Stacks of disc springs stand on a wagon's axle boxes and need something inside to keep them in line. We use 200 a year.

Measure from the box's top face. The box offers a bored hole, 40 across and 34 deep, with a 1 mm chamfer at its mouth. The stack has a 51 bore and is 188.4 tall when free, 185.7 under the empty wagon and 152.7 at full travel. Above it is a fixed seat plate with a 75 hole, and over that hole a closed cup, whose roof is 245 up when empty and 212 at full travel. The upper end can sway 9 sideways, and the seat may be welded 3 off.

The discs' inner edges rub up and down on the piece whenever the wagon rolls. It carries no vertical load. The bay is open below and hosed down, so expect water and grit in the grease. Stacks are threaded on from above.

Hard disc edges would soon score a soft guide, and rust would hold the discs. So the surface has to be hard and corrosion-proof over a tough core: 16MnCr5, turned, case-hardened, ground and hard chromed.

The guide is 50.2 mm across, which leaves 0.8 mm in the discs' bore. It stands 208 mm high. The free stack is 188.4 mm, so no disc can slip off, and at full travel 4 mm stays free under the cup's roof. In the 75 mm hole it has 12.4 mm all round, against 12 for sway and weld error together. The top 12 mm tapers to 44.2 mm, so the stack threads on easily.

The shank is 40.06 mm for a press fit and 32 mm long. It stops short of the hole's bottom, so the shoulder seats on the box and sets the pin square. A round undercut below the shoulder clears the grinding wheel and avoids a sharp corner. The pressed shank is left without chrome.

The model, in CadQuery:

```python
"""Spring pin."""

import math

import cadquery as cq

PIN_D, PIN_H, PIN_SHANK, PIN_DEPTH, PIN_NOSE = 50.2, 208, 40, 32, 12
PRESS, EDGE = 0.06, 1  # interference of pins; lead-in chamfers

PIN_RELIEF = (PIN_SHANK - 1, 3)

shank, (root, wide) = PIN_SHANK + PRESS, PIN_RELIEF
# where the round relief groove runs out on the shank
relief_z = -wide / 2 - math.sqrt((wide / 2) ** 2 - ((root + wide - shank) / 2) ** 2)

pin = (
    cq.Workplane("XZ")
    .moveTo(0, -PIN_DEPTH)
    .lineTo(shank / 2 - EDGE, -PIN_DEPTH)
    .lineTo(shank / 2, 2 * EDGE - PIN_DEPTH)
    .lineTo(shank / 2, relief_z)
    .threePointArc((root / 2, -wide / 2), ((root + wide) / 2, 0))
    .lineTo(PIN_D / 2, 0)
    .lineTo(PIN_D / 2, PIN_H - PIN_NOSE)
    .lineTo((PIN_D - PIN_NOSE / 2) / 2, PIN_H)
    .lineTo(0, PIN_H)
    .close()
    .revolve(360, (0, 0, 0), (0, 1, 0))
)

result = pin
```
